This housing carries a measuring arm's forearm and turns on the elbow shaft. Datum: elbow axis z, forearm along x, z = 0 midway between the two elbow housings.

- The upper housing fills radius 29 from z = 0.5 to 17, with a recess 30 mm wide up to z = 9.5 and, at radius 21.5, an arc groove 7 mm wide up to z = 8 in which the stop pin runs.
- Two bearings, 24 mm outside and 5 wide, stand 6 apart; the upper one ends at z = 8.
- The shaft, with a 36 mm code disc, ends at z = -16. The disc's reader needs a floor at z = -8, radius 16.2. It sits at -20° from x on two M1.6 screws 7.6 mm apart; a lead clip takes one more at 90°, on the same radius.
- A lid plugs a 50 mm opening at z = -17.
- The forearm's 34 × 32 mm face meets x = 54, centred on y = 13, with a 25 mm spigot 3 long and four M2 screws on 19 × 23 mm. Behind the spigot, the forearm's 20 mm roll code disc and its reader reach back to x = 46.8.
- Behind it, a slip ring sits in a 10 mm soft sleeve, x = 35 to 42. Its leads run to the elbow through an 8 mm soft grommet at z = -8.5, x = 20 to 31.
- A 6 mm stop pin stands at radius 21.5, 52° from x, up to z = 6.
- Load: 3 N m sideways. 200 a year.

Two axes at right angles must keep their places in one piece, so the housing is milled from 6061-T6 billet.

Both bearings share one bore, cut in one set-up from the lid's side up to a thin lip at z = 8. Their centres are 11 mm apart, so 3 N m loads each with 3,000 / 11 = 270 N. A boss 29 mm across carries the upper bearing into the other housing's recess. This gains bearing spacing without making the elbow thicker.

The hub is 58 mm across. Its 7.5 mm web gives the reader its floor and holds the stop pin. The forearm end has the full 34 mm thickness only beyond radius 32.5, which clears the turning upper housing by 3.5 mm.

At x = 54 a 25 mm bore centres the forearm's spigot and gives 12 mm of room. A 9.8 mm bore behind it squeezes the slip ring's sleeve. A separate 7.8 mm hole takes the leads on toward the elbow.

CAD program (FreeCAD, mm):

```python
"""Lower elbow housing."""

import math

import FreeCAD as App
import Part
from FreeCAD import Vector

ELBOW_OFFSET = 13
LINK_HALF = 17
LINK_GAP = 0.5
EDGE_R = 2
CORNER_R = 3.2  # inside corners keep a cutter's radius
LEAD_IN = 0.5
PRESS = 0.01
PIN_PRESS = 0.02
STOP_PIN = 6
CABLE_WAY = 7.8
SQUEEZE = 0.2
bore, outside, width, gap, disc = 15, 24, 5, 6, 36
READER_HOLES = 7.6
READER_INSET = 1.8
M2_PITCH = 0.4
ELBOW_R, ELBOW_CLEAR, ELBOW_TIP = 29, 32.5, 20
ELBOW_ROOM = 50
ELBOW_SEAT = 8
ELBOW_BOSS = 29
ELBOW_PIN_R = 21.5
ELBOW_PIN_AT = 52
FORE_HALF = 16
NOSE_AT = 54
NOSE_SPIGOT = (25, 3)
NOSE_SCREWS = [(x, y) for x in (-9.5, 9.5) for y in (-11.5, 11.5)]
ROLL_ROOM = 42
RING_AT = 35
RING_MOUNT = 10
RING_WAY = 8.5
RING_RELIEF = (5, 2.5)
UP, DOWN, FORWARD = Vector(0, 0, 1), Vector(0, 0, -1), Vector(1, 0, 0)


def polar(r, angle):
    return r * math.cos(math.radians(angle)), r * math.sin(math.radians(angle))


def turned(point, angle):
    return polar(math.hypot(*point), math.degrees(math.atan2(point[1], point[0])) + angle)


def at_level(points, z):
    return [Vector(x, y, z) for x, y in points]


def line(a, b):
    return Part.LineSegment(a, b).toShape()


def arc(a, b, c):
    return Part.Arc(a, b, c).toShape()


def cut_holes(part, profile, mouths, out=UP):
    """Cuts a hole of (diameter, depth) corners at each mouth; out points away from the metal."""
    corners = [Vector(0, 0, -profile[0][1])] + [Vector(d / 2, 0, -z) for d, z in profile]
    if profile[-1][0] > 0:
        corners.append(Vector(0, 0, -profile[-1][1]))
    section = Part.Face(Part.makePolygon(corners + corners[:1]))
    for mouth in mouths:
        tool = section.revolve(Vector(0, 0, 0), UP, 360)
        tool.Placement = App.Placement(mouth, App.Rotation(UP, out))
        part = part.cut(tool)
    return part


def plain(d, depth):
    return [(d, 0), (d, depth)]


def drilled(d, depth, point=140):
    return plain(d, depth) + [(0, depth + d / 2 / math.tan(math.radians(point / 2)))]


def seat(d, depth, lead=LEAD_IN):
    return [(d + 2 * lead, 0), (d, lead), (d, depth)]


def tap_drill(d, pitch):
    return round(round((d - pitch) / 0.05) * 0.05, 2)


def tapped(d, pitch, depth):
    core = tap_drill(d, pitch)
    return plain(d, depth) + [(core, depth)] + drilled(core, depth + 2 * pitch)[1:]


outer_land = round(outside - 0.32 * (outside - bore), 1)
housing_bore = outside - PRESS
span = 2 * width + gap
reader_r = disc / 2 - READER_INSET
READER_TURN = -20
CLIP_TURN = 90
reader_holes = [turned((reader_r, side * READER_HOLES / 2), READER_TURN) for side in (1, -1)]
clip_hole = polar(reader_r, CLIP_TURN)

low, high = ELBOW_OFFSET - FORE_HALF, ELBOW_OFFSET + FORE_HALF


def side_view(z):
    """The round hub and the arm, with the inside corner between them rounded."""
    reach = ELBOW_R + CORNER_R
    y = low - CORNER_R
    centre = Vector(math.sqrt(reach**2 - y**2), y, 0)
    on_hub = centre * (ELBOW_R / reach)
    on_arm = centre + Vector(0, CORNER_R, 0)
    middle = (on_hub + on_arm) * 0.5 - centre
    middle = centre + middle * (CORNER_R / middle.Length)
    top, nose_low, nose_high = Vector(0, high, 0), Vector(NOSE_AT, low, 0), Vector(NOSE_AT, high, 0)
    face = Part.Face(Part.Wire([
        arc(top, Vector(-ELBOW_R, 0, 0), on_hub),
        arc(on_hub, middle, on_arm),
        line(on_arm, nose_low),
        line(nose_low, nose_high),
        line(nose_high, top),
    ]))
    return face.translated(Vector(0, 0, z))


def beyond_hub(clear, tip, z):
    """The part of a housing that stands clear of the other housing's hub, and so has the full thickness."""
    start = Vector(math.sqrt(clear**2 - low**2), low, z)
    end = Vector(tip, math.sqrt(clear**2 - tip**2), z)
    nose_low, nose_high, corner = Vector(NOSE_AT, low, z), Vector(NOSE_AT, high, z), Vector(tip, high, z)
    return Part.Face(Part.Wire([
        line(start, nose_low),
        line(nose_low, nose_high),
        line(nose_high, corner),
        line(corner, end),
        arc(end, Vector(clear, 0, z), start),
    ]))


floor = ELBOW_SEAT - span
housing = side_view(-LINK_HALF).extrude(Vector(0, 0, LINK_HALF - LINK_GAP))
thick = beyond_hub(ELBOW_CLEAR, ELBOW_TIP, -LINK_GAP).extrude(Vector(0, 0, LINK_HALF + LINK_GAP))
housing = housing.fuse(thick).removeSplitter()
rims = [
    e for e in housing.Edges
    if abs(abs(e.CenterOfMass.z) - LINK_HALF) < 1e-4 and all(abs(abs(v.Z) - LINK_HALF) < 1e-4 for v in e.Vertexes)
]
housing = housing.makeFillet(EDGE_R, rims)

boss = Part.makeCylinder(ELBOW_BOSS / 2, ELBOW_SEAT + 1 + LINK_GAP, Vector(0, 0, -LINK_GAP))
housing = housing.fuse(boss).removeSplitter()
housing = cut_holes(housing, seat(ELBOW_ROOM, LINK_HALF + floor), [Vector(0, 0, -LINK_HALF)], DOWN)
housing = cut_holes(housing, seat(housing_bore, span) + [(outer_land, span), (outer_land, 2 * LINK_HALF)], [Vector(0, 0, floor)], DOWN)
housing = cut_holes(housing, plain(1.6, -floor), at_level(reader_holes + [clip_hole], floor), DOWN)
housing = cut_holes(housing, plain(STOP_PIN - PIN_PRESS, -floor), at_level([polar(ELBOW_PIN_R, ELBOW_PIN_AT)], floor), DOWN)

room = NOSE_AT - ROLL_ROOM
ring = RING_MOUNT - SQUEEZE
housing = cut_holes(housing, seat(NOSE_SPIGOT[0], room) + [(ring, room), (ring, NOSE_AT - RING_AT)], [Vector(NOSE_AT, ELBOW_OFFSET, 0)], FORWARD)
housing = cut_holes(housing, drilled(CABLE_WAY, 23), [Vector(ROLL_ROOM, ELBOW_OFFSET, -RING_WAY)], FORWARD)

# the slip ring's fixed leads leave its rear face, and cross to the cable way
x, r = RING_AT - RING_RELIEF[1], RING_RELIEF[0] / 2
a, b = Vector(x, ELBOW_OFFSET - r, -RING_WAY), Vector(x, ELBOW_OFFSET - r, 0)
c, d = Vector(x, ELBOW_OFFSET + r, 0), Vector(x, ELBOW_OFFSET + r, -RING_WAY)
slot = Part.Face(Part.Wire([
    line(a, b),
    arc(b, Vector(x, ELBOW_OFFSET, r), c),
    line(c, d),
    arc(d, Vector(x, ELBOW_OFFSET, -RING_WAY - r), a),
]))
housing = housing.cut(slot.extrude(Vector(room, 0, 0)))

housing = cut_holes(housing, tapped(2, M2_PITCH, 7), [Vector(NOSE_AT, ELBOW_OFFSET + y, x) for x, y in NOSE_SCREWS], FORWARD)

result = housing.removeSplitter()
Part.show(result)
```
